- Pan that catches slag under one hopper of a laser cutter. One person draws it out weekly and lifts it away: at most 25 kg, full.
- Datum: top of the two guide ledges, and the pan's middle.
- The ledges are 27 mm wide, between guide walls 363 mm apart.
- The hopper's outlet above is 290 x 697 mm, in a flat roof whose underside is at 135 mm. Suction acts in the hopper, so little air may pass between roof and pan.
- Pans stand in a row at 800 mm pitch. Grips on their end walls hook together and need 47 mm between pans. The grips are 160 mm wide and need flat wall from 66 to 106 mm up.
- Inside lies a ceramic board, 352 x 745 x 10 mm, 1.6 kg, against hot slag and the spent beam. Two grips add 0.3 kg.
- 320 a year.

Every kilogram of pan is a kilogram less slag, so I use 1.5 mm DC01. The pan weighs about 6.6 kg (0.56 m² x 11.8 kg/m²), or 8.5 kg with board and grips, which leaves 16 kg for slag. Sheet of 2 mm would take another 2.2 kg of that.

Filled to the brim, the pan would miss the 25 kg by far. It holds 33 litres above the board, and at about 2.5 kg a litre that much slag would bring it to some 90 kg. The 16 kg lie only 24 mm deep, so a fill line is pressed 1 mm inward in each end wall before folding, its upper edge 35 mm above the pan's underside; paint would burn off. Slag up to that edge is 23.5 mm deep and weighs 15.7 kg, which makes 24.2 kg with the pan. It is emptied when the levelled slag reaches that line, even within the week. If the line is already buried, slag is scooped out until it shows, while the pan still rests on the ledges, and only then is the pan lifted.

The row sets the length: 800 - 47 = 753 mm. The width of 360 mm leaves 1.5 mm to each guide wall. The pan reaches 28 mm past the outlet at each end and 35 mm at each side, so falling slag lands inside.

The walls are 133.5 mm high. Their rims run 1.5 mm under the roof, and that narrow gap limits the air drawn in without rubbing.

One blank with four folded walls gives a flat floor to slide on the ledges and flat ends for the grips. Folding alone would leave its corners open: a slit of 0.4 mm up each one, over a 3 mm notch in the floor, would let fine slag run out onto the ledges. So all four are welded shut over their full height and ground flush before coating. The ceramic board has 2.5 mm to spare on each side, 1.5 mm as it passes the fill lines and 1 mm at the corner welds, and shields the floor. The grips are welded on before the pan is powder coated.

The model, in OpenSCAD:

```openscad
// Drawer.

$fn = 96;

PANEL_T = 1.5;
TILE = 800;
DRAWER_W = 360;
DRAWER_H = 133.5;
DRAWER_GAP = 47;
DRAWER_L = TILE - DRAWER_GAP;
FILL_Z = 35;  // upper edge of the fill lines: 16 kg of slag
FILL_L = 300;
eps = 0.01;

// Section of the bend, from the sheet's edge at x = 0 up to the foot of the leg.
module bend_profile(t) {
    intersection() {
        translate([0, 2 * t]) difference() {
            circle(r = 2 * t);
            circle(r = t);
        }
        square(2 * t);
    }
    // Overlaps with the sheet and the leg
    translate([-eps, 0]) square([eps, t]);
    translate([t, 2 * t]) square([t, eps]);
}

// A flange folded up from a sheet's edge, which runs along y through the origin; the sheet lies on the -x side.
module flange(length, t, leg, ears) {
    rotate([90, 0, 0]) {
        linear_extrude(height = length, center = true)
            bend_profile(t);
        linear_extrude(height = length + 2 * ears, center = true)
            translate([t, 2 * t]) square([t, leg]);
    }
}

// The weld that closes a corner, from the notch in the floor to the rim; its foot stays within the bends' outline.
module corner_weld(depth, t) {
    outline = [[0, 0], [1.4 * t, 0.6 * t], [2 * t, 2 * t], [2 * t, depth], [0, depth]];
    intersection() {
        rotate([90, 0, 0]) translate([0, 0, -2 * t])
            linear_extrude(height = 2 * t) polygon(outline);
        rotate([90, 0, 90])
            linear_extrude(height = 2 * t) polygon(outline);
    }
}

// A bar along each end wall, 1 mm inward from a face of the wall.
module fill_lines(face, length) {
    for (side = [0, 180])
        rotate([0, 0, side]) translate([0, face, FILL_Z]) rotate([90, 0, -90])
            linear_extrude(height = length, center = true)
                polygon([[-eps, -5], [1, -3.5], [1, -1.5], [-eps, 0]]);
}

// A sheet on z = 0 with four flanges and welded corners, to outside sizes.
module pan(length, width, depth, t) {
    x = length / 2 - 2 * t;
    y = width / 2 - 2 * t;
    translate([-x, -y, 0]) cube([2 * x, 2 * y, t]);
    for (side = [0, 180]) {
        rotate([0, 0, side]) translate([x, 0, 0])
            flange(2 * y, t, depth - 2 * t, ears = t - 0.3);
        rotate([0, 0, side + 90]) translate([y, 0, 0])
            flange(2 * x, t, depth - 2 * t, ears = t - 0.3);
        rotate([0, 0, side]) translate([x, y, 0]) corner_weld(depth, t);
        rotate([0, 0, side + 90]) translate([y, x, 0]) corner_weld(depth, t);
    }
}

// The fill lines are pressed in: a groove outside, a ridge inside.
union() {
    difference() {
        pan(DRAWER_W, DRAWER_L, DRAWER_H, PANEL_T);
        fill_lines(DRAWER_L / 2, FILL_L - 2 * PANEL_T);
    }
    fill_lines(DRAWER_L / 2 - PANEL_T, FILL_L);
}
```
